On the back of a toy drone, a small window shows the status lamps on the circuit board below.

- Opening in the upper shell: 4.6 x 25.5 mm with 1.8 mm corners, long side fore and aft, centred on x = 0, y = -16. The shell there is 0.9 mm thick.
- The back is crowned and rises toward the nose: its middle is 44.8 mm high at y = -38, 47.0 at y = -16 and 48.2 at y = 8. The window must follow it, with no step above 0.2 mm.
- The lamps' light must come through.
- A child must not be able to pick it out from outside.
- It has to stand knocks in a crash.

Light and knocks together point to polycarbonate, moulded in a clear tint. The part that fills the opening is 4.5 x 25.4 mm, which leaves 0.05 mm a side, and its face follows the back's curve and stands 0.15 mm proud.

To keep it from being picked out, a flange 1 mm thick reaches 1.2 mm past the opening all round, inside the shell. The window therefore goes in from within, and the flange also gives the cement its area. A plain pane glued in the opening would have only the 0.9 mm edge to hold by.

Flange and underside follow the same curve as the back, so the cement gap stays even and the thickness is about 2.1 mm throughout the middle. The mould parts along that curve too, on the hidden flange, so no parting line shows.

The model, in build123d:

```python
"""Top window."""

from functools import cache
from build123d import *

WALL = 0.9
TRIM_WALL = 1
PLAY = 0.1  # between mouldings that only lie together
BACK_HALF, CREASE_BLEND = 31, 0.7
BACK_ROWS = (
    (-58, 39.4, (10.6, 37.4), (17.0, 32.0), 30.0),
    (-49, 42.6, (12.4, 41.5), (19.0, 36.1), 34.1),
    (-38, 44.8, (14.0, 44.0), (20.5, 38.5), 36.8),
    (-16, 47.0, (15.1, 46.3), (21.0, 41.7), 40.8),
    (8, 48.2, (15.8, 47.5), (21.0, 44.6), 44.3),
    (32, 48.6, (16.0, 47.9), (21.5, 45.8), 44.9),
    (56, 48.3, (15.8, 47.7), (21.5, 46.2), 44.3),
    (78, 47.5, (14.8, 46.6), (20.5, 45.0), 42.9),
)
TOP_WINDOW_Y, TOP_WINDOW = -16, (4.6, 25.5)
WINDOW_LAP = 1.2


@cache
def back(inset):
    """All that lies under the crowned back, with its two creases and the flare into the wings."""
    with BuildPart() as form:
        sections = []
        for y, middle, (cx, cz), (kx, kz), edge in BACK_ROWS:
            crease = Vector(cx - 0.4 * inset, cz - 1.04 * inset)
            knee, crown = Vector(kx - 0.4 * inset, kz - 1.1 * inset), Vector(0, 2 * middle - cz - 1.04 * inset)
            blend = [crease + (toward - crease).normalized() * CREASE_BLEND for toward in (knee, crown)]
            half = [Vector(BACK_HALF, edge - 1.05 * inset), knee, blend[0], crease, blend[1]]
            poles = [*half, crown, *(Vector(-p.X, p.Y) for p in reversed(half))]
            curves = [Edge.make_bezier(*poles[k:k + 3]) for k in range(0, len(poles) - 1, 2)]
            base = Wire.make_polygon([poles[-1], (-BACK_HALF, 0), (BACK_HALF, 0), poles[0]], close=False)
            sections.append(Plane.XZ.offset(-y) * Face(Wire([*curves, *base.edges()])))
        loft(sections)
    return form.part


def top_window_plug(grow):
    with BuildPart() as plug:
        with BuildSketch(Plane.XY.offset(40)):
            with Locations((0, TOP_WINDOW_Y)):
                RectangleRounded(TOP_WINDOW[0] + 2 * grow, TOP_WINDOW[1] + 2 * grow, 1.8 + grow)
        extrude(amount=12)
    return plug.part


with BuildPart() as flange:
    add(top_window_plug(WINDOW_LAP))
    add(back(WALL), mode=Mode.INTERSECT)
with BuildPart() as window:
    add(top_window_plug(-PLAY / 2))
    add(back(-0.15), mode=Mode.INTERSECT)
    add(flange.part)
    add(back(WALL + TRIM_WALL), mode=Mode.SUBTRACT)

result = window.part
```
